- Innermost ring of a louver at a cryopump's inlet. It freezes water vapour and blocks the straight view to colder panels, while other gases pass between the rings.
- Radii are from the pump's axis; heights from a plane 9 mm in from the inlet flange's face, positive away from the inlet.
- Support: four radial copper bars, 1.5 mm thick. Each offers a 45° edge from radius 16 mm, height 4 mm, to radius 27 mm, height 15 mm. The ring comes on from below and lies under these edges.
- The bars' next teeth start at radius 28 mm.
- Central button above it: reaches out to radius 13.4 mm.
- Next ring outward: starts at radius 23 mm. No axial gap may show on either side.
- Radiation from the inlet: 459 W/m², to be led into the bars at about 80 K.
- High vacuum, with regular wet warming to 60 °C.
- One per pump, 400 pumps a year.

Seen from the inlet, this ring must overlap both neighbours and still leave room for gas. A 45° cone does that. It runs from radius 12 mm to 26.9 mm and covers the next ring's edge by 3.9 mm. A flat lip brings the inner edge in to 10 mm, which raises the overlap with the button from 1.4 to 3.4 mm.

The cone's upper face follows the bars' 45° edges, so each joint is a line over 14 mm long that can be soldered for heat.

The ring takes at most 0.9 W (459 W/m² × 0.00196 m²). Half a span between bars carries 0.11 W round 15 mm of copper, 0.6 × 20 mm in section. At 500 W/m K that costs under 0.3 K, so 0.6 mm sheet is enough.

Soft OFHC copper is spun over a mandrel, with a 1.5 mm bend radius, more than two thicknesses. Nickel plate keeps the copper from tarnishing when the ice melts.

The model, in build123d:

```python
"""Louver ring A."""

from math import atan2, degrees, hypot, radians, sin
from build123d import *

PANEL_T = 0.6
PANEL_R = 1.5
RINGS = 6
RING_R = 12
RING_PITCH = 13
RING_H = 14.5
RING_LIP = 2
ACCESS_D = 11.5
FOOT_HOLE = (84.5, 9)
LUG_R = hypot(*FOOT_HOLE)
LUG_ANGLE = degrees(atan2(FOOT_HOLE[1], FOOT_HOLE[0]))
UP = (Align.CENTER, Align.CENTER, Align.MIN)


def rod(d, z0, z1, mode=Mode.ADD):
    with Locations((0, 0, z0)):
        Cylinder(d / 2, z1 - z0, align=UP, mode=mode)


def bore(d, z0, z1):
    rod(d, z0, z1, Mode.SUBTRACT)


def spun(line, thickness):
    """Sheet laid on the outside of a mandrel line."""
    with BuildSketch(Plane.XZ) as section:
        with BuildLine():
            add(line)
            offset(amount=thickness, side=Side.RIGHT)
        make_face()
    revolve(section.sketch, Axis.Z)


def radial(z, angle=0, r=0):
    """A place whose z axis points away from the pump's."""
    return Location((0, 0, z), angle) * Location((r, 0, 0), (0, 90, 0))


def ring_line(k):
    r = RING_R + k * RING_PITCH
    return FilletPolyline((r - RING_LIP, 0), (r, 0), (r + RING_H, RING_H), radius=PANEL_R)


def access_places():
    """Places of the tool holes in the outermost ring, k = 5, square to its cone; ring A has none."""
    z = LUG_R - RING_R - (RINGS - 1) * RING_PITCH - PANEL_T * sin(radians(45))
    return [radial(z, LUG_ANGLE + 90 * k, LUG_R) * Rot(0, 45, 0) for k in range(4)]


k = 0

line = ring_line(k)
with BuildPart() as p:
    spun(line, PANEL_T)
    if k == RINGS - 1:
        with Locations(*access_places()):
            bore(ACCESS_D, -2 * PANEL_T, 2 * PANEL_T)

result = p.part
```
